We need the anticlockwise propeller for a 24 g quadcopter, seen from above. Two go on each aircraft, 300,000 a year.

It is pushed by hand onto a plain 0.8 mm motor shaft and must come off again after a crash. Take the shaft's end as zero. The motor's fixed cage tops out at −4.2 mm. The motor gives about 0.63 mN·m at 26,000 rpm, where we hope for 12 g of thrust; the hover needs 6 g.

In flight the neighbouring rotor axes are 55 mm away. For stowage the propeller is turned parallel to a wall that stands 5 mm from its axis, under a roof at +3.1 mm. The next propeller then lies across its end, centred on a line 25.1 mm from this axis. Expect it to hit furniture and grass often.

Stowage sets the size. Two blades, because a third would not lie along the wall. At 20.5 mm radius and 7.2 mm width, the tip stays 1 mm from the next propeller's edge, and the blade clears the wall by about 1.4 mm.

Ideal power for 12 g on a 41 mm disc is 0.7 W; the motor gives 0.63 mN·m × 2,720 rad/s = 1.7 W. The blades twist from 29° at 6 mm radius to 17° at 16 mm, a pitch of about 28 mm at mid-blade. The thrust remains to be tested.

Moulded polypropylene bends in a crash where a stiffer plastic would snap. The blades are 0.72 mm thick at the trailing edge and about 0.8 mm at the leading edge.

Three flats in the bore each crush 0.05 mm on the shaft, so it grips without glue. The bore is 3.8 mm deep: the shaft's end stops the hub 0.4 mm above the cage. The gate sits in a dimple on the axis, so both blades fill alike and balance.

CAD program (build123d, mm):

```python
"""Propeller CCW. Its origin lies on the axis at the blades' height, 1.1 mm below the shaft's end; HEIGHT, SHAFT_TOP, PROP_Z and HUB_LOW count from the aircraft's floor."""

import functools
import math
from build123d import *

ADD, CUT, KEEP = Mode.ADD, Mode.SUBTRACT, Mode.INTERSECT
HEIGHT = 29
SHAFT_D = 0.8
SHAFT_TOP = 27
SHAFT_GRIP = 0.1
PROP_D, PROP_Z, HUB_D, HUB_LOW = 41, 25.9, 3.9, 23.2
SPRUE_D, SPRUE_DIMPLE = 0.6, 1.4  # gated on its axis, so that both blades fill alike
BLADE_T = 0.72  # the blades' least thickness
BLADE_TWIST = [(1, 36), (6, 29), (11, 22), (16, 17), (21, 14)]  # radius, pitch angle: a pitch of about 28 mm
BLADE_EDGE = [(1.2, 1.4), (5, 2.5), (10, 3.4), (15, 3.55), (19, 2.3)]  # radius, half the width in plan


def rounds(spots, z, d):
    with BuildSketch(Plane.XY.offset(z)) as sketch:
        with Locations(*spots):
            Circle(d / 2)
    return sketch.sketch


def section(points, plane=Plane.XZ):
    with BuildSketch(plane) as sketch:
        Polygon(*points, align=None)
    return sketch.sketch


def pull(sketch, to_z, draft=0.0, mode=ADD):
    """Extrudes a level sketch up or down to a height, narrowing by the draft."""
    z = sketch.vertices()[0].Z
    upward = extrude(sketch, abs(to_z - z), taper=draft, mode=Mode.PRIVATE)
    add(upward if to_z > z else upward.mirror(Plane.XY.offset(z)), mode=mode)


MIDDLE = [(0, 0)]


def blade_sheet(low, high):
    """The twisted, cambered sheet that an anticlockwise blade is cut from, between two depths from its middle surface."""
    sections, half = [], 4.6
    for radius, pitch in BLADE_TWIST:
        rise, slant = half * math.tan(math.radians(pitch)), math.cos(math.radians(pitch + 8))
        with BuildSketch(Plane.YZ.offset(radius)) as sketch:
            with BuildLine():
                under, over = (ThreePointArc((-half, z - rise - 0.5), (0, z), (half, z + rise - 0.5)) for z in (low / slant, high / slant))
                Line(under @ 0, over @ 0)
                Line(under @ 1, over @ 1)
            make_face()
        sections.append(sketch.sketch)
    return sections


@functools.cache
def make_propeller_ccw():
    low, top, r = HUB_LOW - PROP_Z, HEIGHT - PROP_Z, HUB_D / 2
    with BuildPart() as blade:
        loft(blade_sheet(-BLADE_T / 2, BLADE_T / 2))
        with BuildSketch():
            with BuildLine():
                edge = Spline(*BLADE_EDGE, (PROP_D / 2, 0), *[(x, -y) for x, y in reversed(BLADE_EDGE)])
                Line(edge @ 0, edge @ 1)
            make_face()
        extrude(amount=5, both=True, mode=KEEP)
    with BuildPart() as propeller:
        with BuildSketch(Plane.XZ):
            with BuildLine():
                hub = Polyline((1.2, top), (0, top), (0, low), (r - 0.08, low), (r, 0), (r - 0.03, 1.2))
                TangentArc(hub @ 1, hub @ 0, tangent=hub % 1)
            make_face()
        revolve()
        with PolarLocations(0, 2):
            add(blade.part)
        # takes a plain 0.8 mm motor shaft between three flats that crush; the shaft's end stops the hub clear of the cage
        with BuildSketch(Plane.XY.offset(low)):
            Circle((SHAFT_D + SHAFT_GRIP) / 2)
            RegularPolygon((SHAFT_D - SHAFT_GRIP) / 2, 3, major_radius=False, mode=KEEP)
        extrude(amount=SHAFT_TOP - HUB_LOW, mode=CUT)
        pull(rounds(MIDDLE, low, SHAFT_D + 0.4), low + 0.5, 30, CUT)
        revolve(section([(SPRUE_D / 2, top), (SPRUE_D / 2 + 0.05, top - 0.3), (SPRUE_DIMPLE / 2 - 0.1, top - 0.3), (SPRUE_DIMPLE / 2, top)]), mode=CUT)
    return propeller.part


result = make_propeller_ccw()
```
